Screw-type drain valve stem for the bottom of a compressed air filter bowl. Turning a knob underneath lets bowl pressure, up to 20 bar, blow the water out through the knob's middle.

Datum: top of the drain housing, inside the bowl; depths run down.
- Housing: bore 10, flared at its mouth, 3.8 deep; then M8×1.25 to its underside at 14.
- Seal: 7.3×1.5 O-ring.
- Knob: pressed on from below after the stem is in. Socket bore 6.3, mouth at 18.6 and floor at 27 with the drain shut, 4 outlet in the floor.
- Three turns, 3.75, must open it fully and then stop it; neither the knob nor the stem may come off in use.
- Water, oil and grit, 0–80 °C. 8,000 a year.

The stem goes in from above, so a 12.8 mm head on the housing's top keeps it from being blown out. Over the 10 mm bore, 20 bar pushes it down with 157 N, towards shut.

The O-ring sits in a 7.6 mm groove just under the head, squeezed 20%. Three turns lift the groove 1.25 mm clear of the housing. Water then enters the bore, passes a 2 mm cross hole in the thread relief and leaves down a 3 mm drilling.

Without a stop, opening too far would push the knob against the housing and off the stem. An E-clip in a 5 mm groove meets the housing's underside first, at 3.75 mm. The drilling leaves 1 mm of wall there.

The lower end is 6.4 mm, a press fit in the knob. Brass resists the water and is turned in one set-up, then cross-drilled.

CAD program (CadQuery, mm):

```python
"""Drain stem."""

from math import radians, tan
import cadquery as cq

BOSS_END = -177.5
DRAIN_LIFT = 3.75
DRAIN_TOP = -168

DRAIN_HEX_H = 4.5
DRAIN_L = DRAIN_TOP - BOSS_END
DRAIN_STEM = [(2.8, -27), (3.2, -26.4), (3.2, -15.6), (4, -14.8), (4, -3.2), (4.9, -3.2), (4.9, 0), (6.4, 0), (6.4, 1.5)]
CLIP_T = 0.7
CLIP_Z = -DRAIN_L - DRAIN_HEX_H - DRAIN_LIFT - CLIP_T  # an E-clip meets the housing before the knob can
DRAIN_GROOVES = [(3.8, -2.5, -0.5), (3.2, -6, -3.2), (2.5, CLIP_Z, CLIP_Z + 0.8)]  # O-ring, thread relief, DIN 6799 clip
DRAIN_WAY_D, DRAIN_WAY_DEPTH = 3, 23.4
DRAIN_CROSS_D, DRAIN_CROSS_Z = 2, -4.6


def solid(profile):
    """A profile closed along its axis."""
    return [(0, profile[0][1]), *profile, (0, profile[-1][1])]


def turned(profile):
    """Revolves a profile of (radius, height)."""
    return cq.Workplane("XZ").polyline(profile).close().revolve(360, (0, 0), (0, 1))


piece = turned(solid(DRAIN_STEM))

for r, z0, z1 in DRAIN_GROOVES:
    groove = cq.Workplane("XY", origin=(0, 0, z0)).circle(20).circle(r).extrude(z1 - z0)
    piece = piece.cut(groove)

# blind way up the axis, with a 118 degree drill point
way_r = DRAIN_WAY_D / 2
way_start = DRAIN_STEM[0][1]
way_end = way_start + DRAIN_WAY_DEPTH
piece = piece.cut(
    turned([(0, way_start - 1), (way_r, way_start - 1), (way_r, way_end), (0, way_end + way_r / tan(radians(59)))])
)

# cross hole through the thread relief
cross = cq.Workplane("YZ", origin=(0, 0, DRAIN_CROSS_Z)).circle(DRAIN_CROSS_D / 2).extrude(4, both=True)
piece = piece.cut(cross)

result = piece
```
